A linear actuator tilts the lower section of a treatment table through this lever. The datum is the tilt axis, with x toward the feet and z up.

- Tilt range: 10° up to 20° down. The lever must give 1,440 N m throughout.
- Actuator: 12 kN, 250 mm between pins when closed, 100 mm stroke. Its rear pin is at x −260, z −75.
- The rod's fork has an 11 mm slot, 27 mm deep from its 12 mm pin.
- The lever surrounds a 45 mm hinge sleeve. Two 8 mm frame plates butt against one face, from 30 to 38 mm above and below the axis and from x −25 to at least 35.
- When the table is lowest, the base deck lies 200 mm below the axis.
- The actuator can hold 24 kN at rest.
- Quantity: 360 a year.

To give 1,440 N m from 12 kN, the arm must stay at 120 mm or more. I put the eye at x 40, z −145, a lever 150 mm long. Its working arm runs from 122 mm at 10° up to 147 mm at 20° down.

The forward offset matters. An eye 150 mm straight below the axis would need an actuator 219 mm long at full down tilt, shorter than its closed length. Here the length runs from 259 to 330 mm, within the stroke.

The lever is laser-cut from 10 mm S690QL and welded to the sleeve and frame plates. Around the sleeve it is 76 mm wide and reaches 6 mm past the frame plates, which leaves room for welds. It tapers toward the eye and slopes forward by 28°. Measured square to that slope, about 100 mm below the axis, it is 39.7 mm wide. There it sees up to 555 N m / 2,620 mm³ = 212 MPa from bending and 5.0 kN / 397 mm² = 13 MPa along the lever, together 225 MPa at 12 kN. Holding 24 kN doubles that to 450 MPa, which is 95 MPa more than S355 bears before it yields. A thicker plate wouldn't enter the fork's 11 mm slot, so I chose S690QL, which yields at 690 MPa, 1.5 times that stress. It is welded with a low-hydrogen process, and the heat stays within the steel maker's limits, since too much would soften the plate beside the welds. The eye keeps 12 mm of metal around its 12 mm hole. That hole is cut undersize and reamed to fit the pin, since the laser alone is not accurate enough in 10 mm plate.

The part in FreeCAD (millimetres):

```python
"""Flexion lever. Its origin is the tilt axis; x runs toward the feet, and y here is the brief's z, up."""

import math
import FreeCAD as App
import Part
from FreeCAD import Vector

PLATE = 8
HEAVY = 10
SLIP = 0.3  # play of a cut hole round a tube or a clamped pin
SLEEVE_D = 45
LEVER_EYE = (40, -145)
SHELF_GAP = 60  # between the two frame plates
HEAVY_PIN = 12


def bends(corners):
    """Each corner as point, radius, the ways in and out, and its turn in radians."""
    points = [Vector(c[0], c[1], 0) for c in corners]
    for k, corner in enumerate(corners):
        come = (points[k] - points[k - 1]).normalize()
        go = (points[(k + 1) % len(points)] - points[k]).normalize()
        yield points[k], corner[2], come, go, come.getAngle(go)


def rim(corners):
    """A closed wire through corners (x, y, radius)."""
    spans, edges = [], []
    for point, radius, come, go, turn in bends(corners):
        back = radius * math.tan(turn / 2)
        inward = (go - come).normalize()
        middle = point + inward * (radius / math.cos(turn / 2) - radius)
        spans.append((point - come * back, middle, point + go * back))
    for (start, middle, end), (following, _, _) in zip(spans, spans[1:] + spans[:1]):
        edges.append(Part.Arc(start, middle, end).toShape())
        edges.append(Part.LineSegment(end, following).toShape())
    return Part.Wire(edges)


def holes(shape, points, d):
    for x, y in points:
        shape = shape.cut(Part.makeCylinder(d / 2, HEAVY + 2, Vector(x, y, -1)))
    return shape


YOKE_END = SHELF_GAP / 2 + PLATE + 6

x, z = LEVER_EYE
outline = rim([
    (-38, YOKE_END, 10),
    (-38, -YOKE_END, 40),
    (x - 18, z + 30, 40),
    (x - 18, z - 18, 17),
    (x + 18, z - 18, 17),
    (x + 18, z + 30, 40),
    (38, -YOKE_END, 40),
    (38, YOKE_END, 10),
])
lever = Part.Face(outline).extrude(Vector(0, 0, HEAVY))  # S690QL plate; S355 would yield when the actuator holds 24 kN
lever = holes(lever, [(0, 0)], SLEEVE_D + SLIP)
lever = holes(lever, [LEVER_EYE], HEAVY_PIN)

result = lever
Part.show(result)
```
